A small support beside a smoker's chimney, on which the chimney's lid swings.

- Datum: the chimney's axis, at its level mouth.
- Chimney: steel tube, 64 mm across, painted after this part is joined to it.
- Lid: flat, sliding on the mouth and on this part together.
- Pivot: an upright M6 screw 44 mm from the axis, put in from below. Its head is 12 mm across and 4.6 mm high.
- A spring on the screw clamps the lid down with about 15 N, and the lid is pushed round by a finger.
- Hot, smoky and wet. 20,000 a year.

The lid must slide on one plane, so the lug's top is flush with the chimney's mouth. A simple angle does it: one leg welded down the side of the tube, the other standing out under the lid.

It is 1.5 mm DC01, 16 mm wide. At worst the lid bears only on the chimney's mouth, and the screw pulls the lug up with the spring's full 15 N, 10.5 mm out from the upright leg. That makes 15 x 10.5 / 6 = 26 MPa, so nothing heavier is needed. The 6.6 mm hole has 4.7 mm of metal round it.

The upright leg is 20 mm long for the weld. Being flat on a round tube, it leaves a gap of 1 mm along each edge, which the weld fills. The screw's head keeps 4.5 mm from this leg and clears the bend.

The free corners are rounded to 4 mm. The lug comes from a progressive die, in one bend.

The part in FreeCAD (millimetres):

```python
"""Pivot lug. An angle on the chimney's side, flush with its mouth."""

import math

import FreeCAD as App
import Part
from FreeCAD import Vector

THICK = 1.5
TAB_CORNER = 4
M6_HOLE = 6.6
FLUE_D = 64
LUG_W, LUG_DROP, PIVOT_OUT = 16, 20, 44

x = FLUE_D / 2
tip = PIVOT_OUT + LUG_W / 2


def point(px, pz):
    return Vector(px, -LUG_W / 2, pz)


def line(start, end):
    return Part.LineSegment(point(*start), point(*end)).toShape()


def bend(radius):
    """Quarter arc from the upright leg to the level tab."""
    cx, cz = x + 2 * THICK, -2 * THICK
    d = radius * math.sqrt(0.5)
    return Part.Arc(
        point(cx - radius, cz), point(cx - d, cz + d), point(cx, cz + radius)
    ).toShape()


profile = Part.Wire([
    line((x, -LUG_DROP), (x, -2 * THICK)),
    bend(2 * THICK),
    line((x + 2 * THICK, 0), (tip, 0)),
    line((tip, 0), (tip, -THICK)),
    line((tip, -THICK), (x + 2 * THICK, -THICK)),
    bend(THICK),
    line((x + THICK, -2 * THICK), (x + THICK, -LUG_DROP)),
    line((x + THICK, -LUG_DROP), (x, -LUG_DROP)),
])
lug = Part.Face(profile).extrude(Vector(0, LUG_W, 0))

# Only the corners of the two free ends are as long as the sheet is thick
corners = [e for e in lug.Edges if abs(e.Length - THICK) < 1e-6]
lug = lug.makeFillet(TAB_CORNER, corners)

hole = Part.makeCylinder(M6_HOLE / 2, 3 * THICK, Vector(PIVOT_OUT, 0, -2 * THICK))
lug = lug.cut(hole)

result = lug
Part.show(result)
```
